A take-out robot stands on top of a moulding press's fixed platen. This part is the foot of its pedestal. Positions run from the middle of the part: x across, y along.

- Below: the flat platen with eight M20 threads, at x 0 and ±220 with y ±565, and at x ±45 with y 0.
- Above: two upright steel tubes, 355.6 mm outside, at y ±300. Upright steel stiffeners run out from each to x ±194 at y ±300, and to about x ±130 at y ±550 and ±52. The tubes and the stiffeners at x ±130 are joined to this part for good.
- Load: a tilting moment of 11.4 kN m about the y axis, reversing never, repeated every 90 s.
- Keys must reach all eight screws with the pedestal complete.
- Indoor factory air with some oil.
- 30 a year.

The moment has to pass from two tubes into eight screws, so this is a thick plate that the tubes can be welded to. S235 welds well, and at 30 mm it is flame-cut and then drilled in a jig.

The plate is 520 x 1,200 mm. That leaves 40 mm from the outer screws to the long edges and 35 mm to the ends. The holes are 22 mm for M20, which lets the pedestal find the platen's threads. All eight go right through the plate over those threads, at x 0 and ±220 with y ±565, and at x ±45 with y 0. Without them nothing would hold the pedestal down against the tilting moment.

Tilting about one long edge, the two far corner screws sit at a lever of 480 mm. If they carry everything, each takes 11.4e6 / 480 / 2 = 12 kN. The nearest stiffener ends about 95 mm away, and the plate ends 35 mm beyond the screw, so a strip some 95 + 35 = 130 mm wide sees 12,000 x 95 / (130 x 30² / 6) = 58 MPa, about a quarter of the steel's yield strength. The plate stays stiff, and no ribs are needed near the screws, where they would block the key.

The part in build123d (millimetres):

```python
"""Base plate."""

import math
from collections import defaultdict
from build123d import *

BASE_W, BASE_L, BASE_T = 520, 1200, 30
SCREW_HOLE_D = 22  # for M20
SCREWS_AT = [(x, y) for x in (-220, 0, 220) for y in (-565, 565)] + [(-45, 0), (45, 0)]  # over the platen's threads
X, Y, Z = Vector(1, 0, 0), Vector(0, 1, 0), Vector(0, 0, 1)
CUT = Mode.SUBTRACT


def outline(*corners):
    """A sketch through corners (u, v) or (u, v, radius)."""
    with BuildSketch() as sketch:
        Polygon(*[corner[:2] for corner in corners], align=None)
        for corner in corners:
            if len(corner) > 2 and corner[2]:
                fillet(sketch.vertices().sort_by_distance((*corner[:2], 0))[0], corner[2])
    return sketch.sketch


def oblong(u0, u1, v0, v1, r=0):
    return outline((u0, v0, r), (u1, v0, r), (u1, v1, r), (u0, v1, r))


def centred(w, h, r=0):
    return oblong(-w / 2, w / 2, -h / 2, h / 2, r)


def prism(axis, sketch, start, end, mode=Mode.ADD):
    """Extrudes a sketch along an axis. Its u, v are y, z along "x"; x, z along "y"; x, y along "z"."""
    plane, way = {"x": (Plane.YZ, X), "y": (Plane.XZ, Y), "z": (Plane.XY, Z)}[axis]
    extrude(Pos(way * min(start, end)) * (plane * sketch), amount=abs(end - start), dir=way, mode=mode)


HOLES, TAPS = defaultdict(dict), defaultdict(dict)  # piece: its clearance holes and its threads, in its own frame; this piece has no threads
HOLES["Base plate"] = {(x, y): (Vector(x, y, 0), Z, SCREW_HOLE_D, BASE_T) for x, y in SCREWS_AT}


def screw_holes(piece):
    """Cuts the holes and threads that HOLES and TAPS list for a piece."""
    tools = [Solid.make_cylinder(d / 2, length, Plane(start, z_dir=way)) for start, way, d, length in HOLES[piece].values()]
    for start, way, d, pitch, depth, drilled in TAPS[piece].values():
        core = tap_drill(d, pitch) / 2
        corners = [(d / 2, depth), (core, depth), (core, drilled), (0, drilled + core / math.tan(math.radians(59)))] if drilled else [(d / 2, depth), (0, depth)]
        section = Face(Wire.make_polygon([(r, 0, z) for r, z in [(0, 0), (d / 2, 0), *corners]]))
        tools.append(Plane(start, z_dir=way) * Solid.revolve(section, 360, Axis.Z))
    if tools:
        add(tools, mode=CUT)


def tap_drill(d, pitch):
    return round(d - pitch + 0.01, 1)


with BuildPart() as p:
    prism("z", centred(BASE_W, BASE_L, 10), 0, BASE_T)
    screw_holes("Base plate")

result = p.part
```
